One piece has to link three things at the foot of a column's first moving tube: the tube, the nut that lifts it, and the bearing of the next screw. Zero is the face that the nut's flange presses on from below; z is up.

- Tube: 56 mm square inside, foot at z -1.5, with M3 screws through its front and back at x ±11, z 8.5.
- Nut: 33 mm flange, 15.95 mm body up to z 11, four M3 screws on a 23 mm circle.
- Next screw: starts at z 12 with a turning locknut 22 mm across. Its ball bearing, 17 x 26 x 5, sits from z 16.5. The outer ring must be held both ways.
- Lower stop: four blocks, 10 mm square at x ±20, y ±28, tops at z 2.5. A sensor at (0, 24) must see metal there.
- Above z 15.5 only a 41 mm round space is free, up to z 24, screw heads included.

It lifts 145 N and may land with 820 N. 200 a year; keep it light.

Nut and bearing must share one axis, or the screws bind. So it is a single block of 6061-T6, milled and anodised, with the bearing's seat and the nut's bore both cut from above in one set-up. The underside takes a second, and the side threads one more each for front and back.

The main plate is 55.8 mm square, a slip fit in the tube, and runs from z 2.5 to 14.5. Its flat underside lands on the four blocks, about 200 N on each, and is what the sensor sees. A 33 mm boss reaches down from it to the nut's flange, and a 16 mm bore centres the nut.

Above the plate a 38 mm round boss rises to z 21.5, inside the free space. It holds the bearing in a 26 mm seat with a shoulder under the outer ring. Four M3 threads on a 31 mm circle take flanged screws whose heads hold the ring down. Under the bearing a 23.5 mm chamber clears the turning locknut.

The side threads are 6 mm deep. Two slots of 6 x 42 mm take out weight between the boss and the tube.

CAD program (OpenSCAD, mm):

```openscad
// Carrier 1.

$fn = 96;
eps = 0.01;

EDGE = 0.5;  // chamfer of outer edges and lead-ins
SMALL_EDGE = 0.3;
SLIP = 0.2;  // play across a plug in its tube, and a tube in its socket
PITCH = 0.5;  // M3
TAP_DRILL = 2.5;
TUBE_W = 60;
TUBE_WALL = 2;
TUBE_INSIDE = TUBE_W - 2 * TUBE_WALL;
STEP = 17;  // from one rim to the next
FOOT_Z = [for (k = [0:3]) 32 + k * STEP];  // 65 of overlap is left at full lift
CARRIER_SCREW_RISE = 10;  // above the foot of tube 2; the screws' heads meet the stop pads
BLOCK_TOP_Z = 53;
PLUG_R = 2;  // corners of all that fits inside a tube
NUT_H = 15;
NUT_D = 16;
NUT_FLANGE_W = 33;
NUT_FLANGE = 4;
NUT_PCD = 23;
RUNNING_GAP = 1;  // between what turns and what doesn't
BEARING = [17, 26, 5];  // 6803
RETAINER_PCD = BEARING[1] + 5;  // four flanged screw heads hold the outer ring down
LOCKNUT_H = 4;
JOURNAL_START = LOCKNUT_H + 0.5;
CHAMBER_D = 23.5;  // round the locknut
BOSS_W = 38;
PLATE_Z = [BLOCK_TOP_Z, FOOT_Z[2] - RUNNING_GAP];
CARRIER_WINDOW = [6, 42];  // lightening
CARRIER_WINDOW_PITCH = 45;
CARRIER_SCREW_PITCH = 22;
CARRIER_THREAD = 6;
NUT_Z = 46.5;
SCREW_Z = NUT_Z + NUT_H + RUNNING_GAP;
BEARING_Z = SCREW_Z + JOURNAL_START;
BOSS_TOP_Z = BEARING_Z + BEARING[2];
CARRIER_Z = NUT_Z + NUT_FLANGE;  // the face that the nut's flange bears on
CARRIER_W = TUBE_INSIDE - SLIP;
CARRIER_SCREW_Z = FOOT_Z[1] + CARRIER_SCREW_RISE;
FRONT_BACK = [0, 180];
NUT_THREAD = 7;

w = CARRIER_W;
zero = CARRIER_Z;
low = PLATE_Z[0] - zero;
high = PLATE_Z[1] - zero;
outside = BEARING[1];
seat = BEARING_Z - zero;
top = BOSS_TOP_Z - zero;

// The four points of a rectangular pattern.
function corners(dx, dy) =
    [for (p = [[-1, -1], [1, -1], [1, 1], [-1, 1]]) [p[0] * dx / 2, p[1] * dy / 2]];

function nut_holes() = corners(NUT_PCD / sqrt(2), NUT_PCD / sqrt(2));

function retainer_holes() = corners(RETAINER_PCD / sqrt(2), RETAINER_PCD / sqrt(2));

// The room of a blind tapped hole under z = 0: the thread, three pitches of tap drill and its point.
module tapped(d, depth) {
    r = TAP_DRILL / 2;
    end = depth + 3 * PITCH;
    rotate_extrude()
        polygon([
            [0, eps], [0, -end - r * tan(20)], [r, -end],
            [r, -depth], [d / 2, -depth], [d / 2, eps]
        ]);
}

module carrier_windows() {
    y = (CARRIER_WINDOW[1] - CARRIER_WINDOW[0]) / 2;
    for (x = [-1, 1] * CARRIER_WINDOW_PITCH / 2)
        hull()
            for (s = [-1, 1])
                translate([x, s * y]) circle(d = CARRIER_WINDOW[0]);
}

module plate() {
    h = high - low;
    translate([0, 0, low])
        hull()
            for (p = corners(w - 2 * PLUG_R, w - 2 * PLUG_R))
                translate(p) {
                    cylinder(r = PLUG_R, h = h - EDGE);
                    cylinder(r = PLUG_R - EDGE, h = h);
                }
}

// Round the bearing of the screw.
module boss() {
    h = top - high + eps;
    translate([0, 0, high - eps])
        hull() {
            cylinder(d = BOSS_W, h = h - SMALL_EDGE);
            cylinder(d = BOSS_W - 2 * SMALL_EDGE, h = h);
        }
}

// The room of the nut, the locknut and the bearing.
module bore() {
    chamber = NUT_H - NUT_FLANGE;
    rotate_extrude()
        polygon([
            [0, -eps],
            [NUT_D / 2 + EDGE + eps, -eps],
            [NUT_D / 2, EDGE],
            [NUT_D / 2, chamber],
            [CHAMBER_D / 2, chamber],
            [CHAMBER_D / 2, seat],
            [outside / 2, seat],
            [outside / 2, top - SMALL_EDGE],
            [outside / 2 + SMALL_EDGE + eps, top + eps],
            [0, top + eps]
        ]);
}

difference() {
    union() {
        plate();
        cylinder(d = NUT_FLANGE_W, h = low + eps);
        boss();
    }
    translate([0, 0, low - eps])
        linear_extrude(high - low + 2 * eps) carrier_windows();
    bore();
    for (p = retainer_holes())
        translate([p[0], p[1], top]) tapped(3, NUT_THREAD);
    for (p = nut_holes())
        translate(p) rotate([180, 0, 0]) tapped(3, NUT_THREAD);
    for (a = FRONT_BACK, x = [-1, 1] * CARRIER_SCREW_PITCH / 2)
        rotate([0, 0, a])
            translate([x, -w / 2, CARRIER_SCREW_Z - zero])
                rotate([90, 0, 0]) tapped(3, CARRIER_THREAD);
}
```
